A mobile camera robot of 450 kg is lashed down in a van by threaded blocks that stand outside its side panels. This part carries one block at each end and is held by two upright legs of the welded steel frame. The legs are 70 mm square steel tubes with centres 226 mm apart, symmetric about the middle, and their outer faces lie in one plane. The blocks are 74 mm square and 20 mm thick, tapped M16 right through, with their outer faces 600 mm apart; the part's axis is level, 367 mm above the floor. Each block may be pulled with 2 kN in any direction. Openings in the panels leave 77 mm of height. We need 120 a year, for dry indoor use.

The blocks' inner faces are 560 mm apart, so that is the length, and each end stands 132 mm out from its leg. With the block, the lever is 152 mm: 2,000 × 152 = 304 N m. A square tube of 70 × 70 × 4 has a section modulus of about 21 cm³, which gives 14.5 MPa for an upright or level pull. A slanting pull bends the tube over its corner, 47 mm from the axis instead of 35 mm: 14.5 × 47 / 35 = 19.5 MPa, still far below the 235 MPa at which S235 yields. Strength would allow less, but 70 mm lies flat against the legs, gives long straight welds and passes the 77 mm openings. It also leaves a 2 mm ledge round each 74 mm block for the fillet weld.

I take S235 because it welds to the frame without special care. The part is sawn square at both ends and has no holes of its own; the legs and blocks are welded on, and the whole frame is powder coated afterwards. In the oven the air inside escapes through the blocks' threads.

The part in CadQuery (millimetres):

```python
"""Cross tube, drawn standing on one end: its axis is z here, and lies level in the frame."""

import cadquery as cq

TUBE = 70
TUBE_WALL = 4
TUBE_R = 6
CROSS_HALF = 280


def box_section(side, wall, r):
    """A square tube's section, with its corners rounded inside and out."""
    inside = side - 2 * wall
    return (
        cq.Sketch()
        .rect(side, side)
        .vertices()
        .fillet(r)
        .reset()
        .face(cq.Sketch().rect(inside, inside).vertices().fillet(r - wall), mode="s")
    )


result = cq.Workplane("XY").placeSketch(box_section(TUBE, TUBE_WALL, TUBE_R)).extrude(2 * CROSS_HALF)
```
